The cap closes the rear of a small brushed motor, insulates its two terminals and carries the rear bush, 3 mm across and 1.4 long, for a 1 mm shaft. Taking the face on the can's rim as 0, the can is 12 mm across, 10 over its flats and 0.5 thick, with a notch 1.8 wide and 1.5 deep in the top flat and two tabs, 1.6 wide and 1.4 long, that fold in by 30° at the sides; the bush ends 0.2 inside that face, and a circuit board rests 2 mm behind it. The terminals, 0.3 thick, stand 7.2 apart with their shoulders at 0, lugs 2.6 wide inward and blades 1.1 wide (1.3 over barbs) outward; each is pulled backward with 20 N when a cable is plugged in, and is soldered in place, on 200,000 motors a year.

Soldering heat runs down the blades into this piece, so it is glass-filled nylon, injection moulded; ABS would soften.

A 1 mm flange follows the can's outline, and a spigot 2 mm long enters the can with 0.05 mm clearance. A key in the notch lets it go in only one way round. At each side a 30° ramp receives a tab, with solid plastic behind it.

The terminals' lugs sit in pockets 1.2 mm deep. A 20 N pull bears on 1.4 × 0.3 = 0.42 mm² under each lug, or 48 MPa, which the filled nylon carries.

The bush seat has four crush ribs, 2.9 mm across for the 3 mm bush, so the fit doesn't depend on the mould's tolerance. A 5 mm boss, 1 mm high, gives the board its rest.

CAD program (FreeCAD, mm):

```python
"""End cap. z = 0 is the face that the can's rim bears on."""

from math import atan2, cos, degrees, radians, sin, sqrt, tan
import FreeCAD as App
import Part
from FreeCAD import Vector

CRUSH, RIB_D = 0.1, 0.6  # a press fit in plastic grips by ribs or barbs, which take up the mould's tolerance
RUN = 0.03
PLAY = 0.05  # other clearances, and end play
CAN_D = 12
CAN_FLATS = 10
CAN_T = 0.5
CAN_CORNER_R = 2
KEY_W, KEY_L, KEY_STEP = 1.8, 1.5, 0.2
TAB_W, TAB_L, TAB_SLIT, TAB_BEND = 1.6, 1.4, 0.5, 30
CAP_T, CAP_BOSS_D, CAP_BOSS_H, CAP_BOSS_R = 1, 5, 1, 0.15
SPOT_D, SPOT_DEPTH, SPOT_AT = 1.7, 0.2, (3, 2)  # sunk spot beside the plus terminal
CAP_SPIGOT_L, CAP_WALL, CAP_HOLE = 2, 0.9, 1.5
WASHER_T = 0.2
TAIL_BUSH_D = 3
TAIL_BUSH_L = 1.4
TERMINAL_PITCH = 7.2
TERMINAL_W = 1.1
TERMINAL_T = 0.3
LUG_W = 2.6
HOLDER_W, HOLDER_H, HOLDER_WALL = 4.2, 1.2, 0.8  # the cap's pocket for the lug


def polar(r, angle):
    return Vector(r * cos(radians(angle)), r * sin(radians(angle)), 0)


def both_sides(shape):
    """The shape and its copy half a turn about the axis."""
    return [shape, shape.rotated(Vector(0, 0, 0), Vector(0, 0, 1), 180)]


def ribbed_bore(bore, shaft, angles, length):
    """A moulded bore with crush ribs that stand into the shaft, from z = 0 down."""
    foot = Vector(0, 0, -length)
    ribs = [Part.makeCylinder(RIB_D / 2, length, foot + polar((shaft - CRUSH + RIB_D) / 2, angle)) for angle in angles]
    return Part.makeCylinder(bore / 2, length, foot).cut(ribs)


def can_section(inset=0):
    r, flat, corner_r = CAN_D / 2 - inset, CAN_FLATS / 2 - inset, CAN_CORNER_R - inset
    y = flat - corner_r
    x = sqrt((r - corner_r) ** 2 - y ** 2)  # centre of the corner's arc
    angle = degrees(atan2(y, x))
    middle = (angle + 90) / 2
    right, left = Vector(x, flat, 0), Vector(-x, flat, 0)
    half = [
        Part.Arc(polar(r, -angle), polar(r, 0), polar(r, angle)).toShape(),
        Part.Arc(polar(r, angle), Vector(x, y, 0) + polar(corner_r, middle), right).toShape(),
        Part.LineSegment(right, left).toShape(),
        Part.Arc(left, Vector(-x, y, 0) + polar(corner_r, 180 - middle), polar(r, 180 - angle)).toShape(),
    ]
    other = [edge.rotated(Vector(0, 0, 0), Vector(0, 0, 1), 180) for edge in half]
    return Part.Face(Part.Wire(half + other))


def tab_notches():
    """The two ramps in the end cap that the can's tabs close on."""
    ramp = CAN_D / 2 - CAN_T
    ledge = ramp - TAB_L * tan(radians(TAB_BEND))
    width = TAB_W + TAB_SLIT
    outline = [(ramp, TAB_L), (ledge, 0), (ledge, -CAP_T), (CAN_D / 2 + 1, -CAP_T), (CAN_D / 2 + 1, TAB_L), (ramp, TAB_L)]
    profile = Part.Face(Part.makePolygon([Vector(x, -width / 2, z) for x, z in outline]))
    return both_sides(profile.extrude(Vector(0, width, 0)))


flange = can_section().translated(Vector(0, 0, -CAP_T)).extrude(Vector(0, 0, CAP_T))
spigot = can_section(CAN_T + PLAY).extrude(Vector(0, 0, CAP_SPIGOT_L))
room = can_section(CAN_T + PLAY + CAP_WALL).extrude(Vector(0, 0, CAP_SPIGOT_L))
seat = ribbed_bore(TAIL_BUSH_D + RUN, TAIL_BUSH_D, range(45, 360, 90), TAIL_BUSH_L - WASHER_T)
holder = (TERMINAL_PITCH - TERMINAL_T) / 2 - HOLDER_WALL

bottom = -CAP_T - CAP_BOSS_H
boss = Part.makeCylinder(CAP_BOSS_D / 2, CAP_BOSS_H, Vector(0, 0, bottom))
boss = boss.makeFillet(CAP_BOSS_R, [e for e in boss.Edges if abs(e.BoundBox.ZMax - bottom) < 0.01])

solids = [spigot.cut(room), boss]
for top, length in ((CAN_FLATS / 2, KEY_L / 2), (CAN_FLATS / 2 - KEY_STEP, KEY_L - PLAY)):  # stepped key
    width = KEY_W - 2 * PLAY
    solids.append(Part.makeBox(width, CAP_WALL, length, Vector(-width / 2, top - CAP_WALL, 0)))
# backing for the ramps
backing = CAN_D / 2 - CAN_T - CAP_WALL
solids += both_sides(Part.makeBox(CAP_WALL, HOLDER_W, CAP_SPIGOT_L, Vector(backing - CAP_WALL / 2, -HOLDER_W / 2, 0)))
solids += both_sides(Part.makeBox(backing - holder, HOLDER_W, HOLDER_H, Vector(holder, -HOLDER_W / 2, 0)))
cap = flange.multiFuse(solids).removeSplitter()

cuts = [Part.makeCylinder(SPOT_D / 2, SPOT_DEPTH, Vector(*SPOT_AT, -CAP_T))]
cuts += tab_notches()
cuts.append(Part.makeCylinder(CAP_HOLE / 2, CAP_BOSS_H + CAP_T + 2, Vector(0, 0, bottom - 1)))
cuts.append(seat)
slot_x = (TERMINAL_PITCH - TERMINAL_T) / 2
slot_w = TERMINAL_W + 2 * PLAY
cuts += both_sides(Part.makeBox(TERMINAL_T, LUG_W, HOLDER_H, Vector(slot_x, -LUG_W / 2, 0)))
cuts += both_sides(Part.makeBox(TERMINAL_T, slot_w, CAP_T, Vector(slot_x, -slot_w / 2, -CAP_T)))
for tool in cuts:
    cap = cap.cut(tool)

result = cap.removeSplitter()
Part.show(result)
```
